The connector box on a robot's base holds a circuit board and mains-voltage wiring, and its lid comes off for service. The joint between them has to keep out dust and splashes to IP64.

- Box rim: 270 × 136 mm outside, corners of 9 mm radius, faced flat; wall 5 mm
- Lid: flat 3 mm aluminium sheet with the same outline
- Twelve M4 screws: one in each corner, 9 mm in from both edges; three along each long side, 60 mm apart about the middle; one at the middle of each short side. Those along the sides are 5.5 mm in from the edge
- Bosses widen the rim to about 10 mm at these screws
- The opening should stay as clear as possible for hands and plugs
- It is reused after each service; 1,500 a year

A 5 mm rim is too narrow for a cord groove, so I use a flat gasket in 1.5 mm EPDM, squeezed by a fifth to 1.2 mm. That takes up small unevenness in the sheet lid without bulging it between screws, which are 66 mm apart at most. Nothing stops the lid at 1.2 mm, though, and an M4 at its usual torque would crush the rubber and bow the lid. So the screws are turned crosswise, a little at a time, to 0.43 of a turn past first touch: 0.3 mm at a pitch of 0.7 mm.

The outline matches the lid. Along the walls the band is 5 mm wide. A hole of 4.5 mm would break out through its inner edge, so the band swells inward to 11 mm at each side screw, leaving 3.25 mm of rubber on both sides of the hole. The corners are filled across by a slanting edge, which keeps about 4 mm inside their holes.

EPDM ages slowly and recovers well after the lid has been off. It swells in mineral oil, but only its edge meets the oily dust. The shape is flat and has many lobes and holes, and one stroke of a die cuts them all.

Rubber and paint part the metal lid from the earthed box, and screws set in threadlocker are no sure earth: a loose wire could make the lid live. A serrated washer under a lid screw wouldn't do, since that screw pulls only against soft rubber. So the lid gets an earth wire of its own: 2.5 mm² green-yellow flex, 300 mm long so that the lid can be laid aside, with both ring ends clamped on bare metal. I've asked the lid's designer for an M5 × 12 stud welded to the inner face, and the box's designer for a separate M5 × 10 earth screw, in a blind hole tapped 10 mm deep in a boss on the floor. The stud stands at x = -50, y = 285 in the program's coordinates. That is 33 mm inside the band, so the gasket needs no hole for it and the wire folds into the box clear of the rubber. Neither is drawn yet, and nothing else bonds the lid, so the box must not go into use until the wire is fitted.

The part in build123d (millimetres):

```python
"""Box gasket.

It lies flat on z = 0. The origin is that of the robot's base, outside the gasket: the outline runs from x = -278 to -8 and from y = 187 to 323.
The table GASKETS also holds the robot's other gaskets, so their sizes stand here too.
"""

import math
from collections import namedtuple
from build123d import *

Holes = namedtuple("Holes", "axis face way spots d depth thread sink ream frame point", defaults=(0, None, False, Location(), 140))
Seat = namedtuple("Seat", "axis face way at d depth lead", defaults=(0.8,))
CLEAR = {3: 3.4, 4: 4.5, 5: 5.5, 6: 6.6, 8: 9, 10: 11, 12: 13.5, 14: 15.5}
O = (0, 0)


def polar(r, angle, at=O):
    return at[0] + r * math.cos(math.radians(angle)), at[1] + r * math.sin(math.radians(angle))


def circle_of(r, count, start=0, at=O, step=None):
    return [polar(r, start + k * (step or 360 / count), at) for k in range(count)]


def grid_of(du, dv, at=O):
    return [(at[0] + i * du / 2, at[1] + j * dv / 2) for i, j in ((-1, -1), (1, -1), (1, 1), (-1, 1))]


def oblong(u0, u1, v0, v1, r=0):
    return [(u0, v0, r), (u1, v0, r), (u1, v1, r), (u0, v1, r)]


def turned_by(outline, angle, at=O):
    return [(*polar(math.hypot(p[0], p[1]), math.degrees(math.atan2(p[1], p[0])) + angle, at), *p[2:]) for p in outline]


LINK = 850
ELBOW = (LINK, 0)
OFFSET = -45
Reducer = namedtuple("Reducer", "flange thick gap pilot body carrier length ring ring_m bolts bolt_m spread sleeve sleeve_d shaft seal bearing torque tilt kg")
LARGE = Reducer(280, 25, 10, 235, 222, 190, 120, 129, 10, 82, 14, (-24, 0, 24), 65, 38, 45, 62, (68, 12), 3500, 5000, 36)
MEDIUM = Reducer(238, 22, 8, 200, 194, 165, 100, 109, 8, 71, 12, (-24, 0, 24), 56, 34, 35, 50, (55, 10), 1600, 3500, 21)
PILOT_DEPTH = 5
BOX_X, BOX_Y, BOX_Z, BOX_WALL = (-278, -8), (288, 368), (187, 323), 5
BOX = oblong(*BOX_X, *BOX_Z, 9)
BOX_MIDDLE, BOX_HALF = (sum(BOX_X) / 2, sum(BOX_Z) / 2), ((BOX_X[1] - BOX_X[0]) / 2, (BOX_Z[1] - BOX_Z[0]) / 2)
LID_SIDES = [(90 * k, BOX_HALF[k % 2], BOX_HALF[1 - k % 2], (-60, 0, 60) if k % 2 else (0,)) for k in range(4)]  # each side's angle, its distance, half its length, and its screws between the corners
LID_CORNERS = grid_of(2 * BOX_HALF[0] - 18, 2 * BOX_HALF[1] - 18, BOX_MIDDLE)
LID_HOLES = Holes("y", BOX_Y[1], -1, LID_CORNERS + [p for angle, out, _, screws in LID_SIDES for p in turned_by([(out - 5.5, v) for v in screws], angle, BOX_MIDDLE)], 4, 10.5, 9)
GASKET = 1.5
HATCH_D = 120
HATCH_PAD = 160
HATCH_SPOTS = circle_of(70, 6)
A2_PAD_Y = -130
A2_FACE = A2_PAD_Y + PILOT_DEPTH
WINDOW_D = 92
WINDOW_PAD = 136
WINDOW_SPOTS = circle_of(57, 4, 45)
LINK_FACES = (A2_FACE - LARGE.gap - LARGE.thick, -185)
CAP_FACES, CAP_PADS = (-350, -325), (117, 102)
LINK_ENDS = list(zip((O, ELBOW), (LARGE, MEDIUM), LINK_FACES, CAP_FACES))
CAP_BORES = [Seat("y", cap, 1, at, d, 24) for (at, _, _, cap), d in zip(LINK_ENDS, (190, 164))]
CAP_SCREWS = [circle_of(102, 4, 22.5), circle_of(90, 4, 45)]
LINK_WINDOW = oblong(235, 435, -48, 48, 30)
LINK_COVER = oblong(213, 457, -70, 70, 45)
LINK_COVER_Y = -188
LINK_COVER_HOLES = Holes("y", LINK_COVER_Y, -1, [(x, z) for x in (260, 335, 410) for z in (-59, 59)], 5, 15, 11)
DRESS_Y = 77
ARM_WINDOW, ARM_COVER, ARM_COVER_PAD = (oblong(135 - k, 225 + k, OFFSET - 32 - k, OFFSET + 32 + k, 24 + k) for k in (0, 18, 21))
ARM_COVER_HOLES = Holes("y", DRESS_Y, -1, grid_of(56, 82, (180, OFFSET)) + circle_of(54, 2, at=(180, OFFSET)), 5, 15, 12)


def plane_of(axis, level=0, at=O):
    u, v = at
    return {"z": Plane((u, v, level), (1, 0, 0), (0, 0, 1)), "y": Plane((u, level, v), (1, 0, 0), (0, -1, 0)), "x": Plane((level, u, v), (0, 1, 0), (1, 0, 0))}[axis]


def along(axis, way=1):
    return Vector(*(way * (axis == name) for name in "xyz"))


def drawn(outline, plane=Plane.XY):
    """The sketch of a polygon; a third number rounds that corner."""
    with BuildSketch(plane) as sketch:
        corners = [p[:2] for p in outline]
        area = sum(a[0] * b[1] - a[1] * b[0] for a, b in zip(corners, corners[1:] + corners[:1]))
        Polygon(*corners[::1 if area > 0 else -1], align=None)
        for u, v, *r in outline:
            if r and r[0]:
                fillet(sketch.vertices().sort_by_distance((u, v, 0))[0], r[0])
    return sketch.sketch


def prism(outline, axis, start, end, mode=Mode.ADD, taper=0):
    face = drawn(outline, plane_of(axis, start)).face()
    way = along(axis, 1 if end > start else -1)
    return extrude(face if face.normal_at().dot(way) > 0 else -face, abs(end - start), taper=taper, mode=mode)


def spun(profile, axis="z", at=O, mode=Mode.ADD):
    """Revolves (radius, level) points about the axis."""
    plane = plane_of(axis, 0, at)
    seam = (plane.x_dir * 0.6 + plane.y_dir * 0.8)
    return revolve(drawn(profile, Plane(plane.origin, seam, seam.cross(along(axis)))), Axis(plane.origin, along(axis)), mode=mode)


def disc(d, axis, start, end, at=O, mode=Mode.ADD, taper=0):
    return spun([(0, start), (d / 2, start), (d / 2 - abs(end - start) * math.tan(math.radians(taper)), end), (0, end)], axis, at, mode)


def hollow(d, axis, start, end, at=O):
    return disc(d, axis, start, end, at, Mode.SUBTRACT)


LID_LOBE = ((BOX_WALL, -9), (11, -5), (11, 5), (BOX_WALL, 9))
LID_WINDOW = [p for angle, out, half, screws in LID_SIDES
              for p in turned_by([(out - BOX_WALL, 22 - half, 4), *((out - deep, v + side, 2) for v in screws for deep, side in LID_LOBE), (out - BOX_WALL, half - 22, 4)], angle, BOX_MIDDLE)]
GASKETS = {"box": (BOX, LID_WINDOW, LID_HOLES.spots, CLEAR[4]), "hatch": (HATCH_PAD - 2, HATCH_D, HATCH_SPOTS, CLEAR[5]), "arm": (ARM_COVER, ARM_WINDOW, ARM_COVER_HOLES.spots, CLEAR[5]),
           "column": (WINDOW_PAD - 4, WINDOW_D, WINDOW_SPOTS, CLEAR[5]), "link": (LINK_COVER, LINK_WINDOW, LINK_COVER_HOLES.spots, CLEAR[5]),
           **{name: (2 * pad, seat.d, spots, CLEAR[4]) for name, pad, seat, spots in zip(("shoulder", "elbow"), CAP_PADS, CAP_BORES, CAP_SCREWS)}}


def gasket(outline, window, spots, d):
    with BuildPart() as part:
        for shape, mode in ((outline, Mode.ADD), (window, Mode.SUBTRACT)):
            (prism if isinstance(shape, list) else disc)(shape, "z", 0, GASKET, mode=mode)
        for at in spots:
            hollow(d, "z", 0, GASKET, at)
    return part.part


result = gasket(*GASKETS['box'])
```
